Liquid dripped into a bench centrifuge must not run down past its motor, which sways up to 2 mm to each side on soft mounts in an opening of the deck. Taking the deck's floor as zero, a kerb round the opening is 47 mm across and 2.4 high, the motor's steel cup is 39.8 mm across with its top 9.7 up and a 3.5 mm rounded edge, and a 13 mm boss rises from it to 14.7; two screw heads, 5.7 across and 1.65 high, stand on the cup 12.5 mm from the axis. The rotor's hub turns from 16.7 up, the recess is free out to radius 38, and 20,000 covers a year must stand water, detergent and 70% ethanol and come off by hand for service.

A cover fixed to the deck would need a sliding seal on a shaking motor. This one is fixed to the motor and moves with it. EPDM stands water and ethanol, and stretches enough to hold without fasteners. It is compression moulded and parted under the flange.

Its bores are 0.5 mm smaller than the cup and the boss, so it grips both and closes the gap at the boss. A ring-shaped hollow 1.7 mm deep makes room for the screw heads at any angle.

Outside, the shoulder slopes down to a skirt that reaches over the kerb, 1.8 mm clear of it at the nearest point, above its top. The hem ends 1 mm above the deck's floor and spreads to 59 mm across, so drips fall outside the kerb. Sideways the skirt has 2.7 mm to the kerb, about 2.9 once stretched over the cup, so it stays clear through the motor's full 2 mm of sway. With the skirt 1 mm further in and a hem 57 mm across, it would have only 1.7 mm, about 1.9 stretched, and would rub. At full sway the hem reaches out to radius 31.5, well within the recess's 38.

CAD program (build123d, mm):

```python
"""Motor cover. Drawn free: stretched over the motor's boss and steel cup (the holder). It sways with them.
Heights count from the table under the centrifuge; the deck's floor is at RECESS_Z."""

from build123d import *

RECESS_Z = 61.3
MOTOR_L = 50
MOTOR_Z = 20
MOTOR_BOSS = (13, 6)
MOTOR_SCREW_X = 12.5
HOLDER_T = 1
HOLDER_R = 18.9
HOLDER_BEND = 2.5
COVER_R = 29.5
COVER_GAP = 1
COVER_GRIP = 0.25
MOTOR_TOP = MOTOR_Z + MOTOR_L

cup, boss = HOLDER_R + HOLDER_T - COVER_GRIP, MOTOR_BOSS[0] / 2 - COVER_GRIP
seat, hem = MOTOR_TOP + HOLDER_T, RECESS_Z + COVER_GAP
heads = [(MOTOR_SCREW_X + x, seat + z) for x, z in ((-3.5, 0), (-2, 1.7), (2, 1.7), (3.4, 0))]  # room for the screws
with BuildPart() as cover:
    with BuildSketch(Plane.XZ) as section:
        shoulder = (19, 73.5)
        # The skirt has 2.7 sideways to the deck's kerb, for the motor's sway of 2
        Polygon((boss, seat), *heads, (cup, seat), (cup, 65.5), (24.8, 65.5), (26.1, hem + 1), (26.3, hem), (COVER_R, hem), (COVER_R - 0.2, hem + 1),
                (27.4, hem + 1.2), (25.8, 66.8), shoulder, (boss, seat + 3), align=None)
        fillet(section.vertices().sort_by_distance(shoulder)[0], 3)
        fillet(section.vertices().sort_by_distance((cup, seat))[0], HOLDER_BEND + HOLDER_T - COVER_GRIP)
    revolve(axis=Axis.Z)

result = cover.part
```
